An aircraft engine hangs on four M10 bolts, each through a firewall 18.5 mm thick with a rubber cushion on both faces. This spacer surrounds the bolt between a steel washer and an aluminium engine plate, and so fixes how far the rubber is squeezed. The cushions stand 34 and 22.5 mm high when free, have rates of about 210 and 325 N/mm, and grip the spacer with 18 mm lips. Launch pulls each mount with 1.7 kN, and neither cushion may go slack. The bolt is tightened to 20 kN beside a hot engine. Production takes 24 a year.

Length is the real choice here. I squeeze the cushions to 30 and 20 mm, which preloads them almost equally: 4 × 210 = 840 N and 2.5 × 325 = 813 N. With the firewall between them the length is 30 + 18.5 + 20 = 68.5 mm.

Under the launch pull both cushions act together: 1,700 / (210 + 325) = 3.2 mm. The unloading cushion was squeezed by 4 mm, so it stays tight.

The outside is 18 mm, to suit the lips. A 3.5 mm wall leaves an 11 mm bore for the M10 bolt. Tightening then gives 20,000 / 159 mm² = 126 MPa, well below the yield of stainless steel 304, which also will not rust against the rubber.

It is a plain piece sawn from tube. The ends must be square, because the bolt clamps through them.

The part in build123d (millimetres):

```python
"""Isolator sleeve."""

from build123d import *

SPAR_Y = 198
BOX_W = 61
REAR_SPAR_W = 25
LUG_REACH = 32
AILERON_Y = 560
REAR_SPAR_Y = AILERON_Y - LUG_REACH - REAR_SPAR_W
POD_FRONT, POD_BACK, BELLY_Z, KEEL_Z = -1150, 1000, 230, 125
FRAMES = {  # front face, thickness, bottom
    "nose": (POD_FRONT, 12, BELLY_Z), "bay": (-486, 12, BELLY_Z), "main": (SPAR_Y - BOX_W / 2 - 18, 18, 176),
    "rear": (REAR_SPAR_Y - 18, 18, KEEL_Z), "firewall": (POD_BACK - 18, 18, KEEL_Z)}
SHIELD_T = 0.5
ISOLATOR_H = 30
REBOUND_H = 20
MOUNT_SLEEVE_D = 18
MOUNT_SLEEVE_WALL = 3.5


def flat(points):
    return Face(Wire.make_polygon([Vector(p) for p in points]))


def turned(points, edge=0.5):
    """Half the section of a turned piece from (radius, z), anticlockwise, with its outside corners chamfered; (radius, z, 0) stays sharp."""
    out = []
    for a, b, c in zip(points[-1:] + points[:-1], points, points[1:] + points[:1]):
        u, v, sharp, b = Vector(b) - Vector(a), Vector(c) - Vector(b), len(b) > 2, Vector(b)
        broken = edge and not sharp and b.X > 0 and u.normalized().cross(v.normalized()).Z > 0.99 and min(u.length, v.length) > 2.2 * edge
        out += [b - u.normalized() * edge, b + v.normalized() * edge] if broken else [b]
    return Plane.XZ * flat(out)


def sleeve(bore, outside, z0, z1, edge=0.5):
    return turned([(bore / 2, z0), (outside / 2, z0), (outside / 2, z1), (bore / 2, z1)], edge)


def round_piece(section):
    with BuildPart() as part:
        revolve(section, Axis.Z)
    return part.part


MOUNT_SLEEVE_L = ISOLATOR_H + SHIELD_T + FRAMES["firewall"][1] + REBOUND_H
outside = MOUNT_SLEEVE_D
wall = MOUNT_SLEEVE_WALL
length = MOUNT_SLEEVE_L

result = round_piece(sleeve(outside - 2 * wall, outside, 0, length, 0))
```
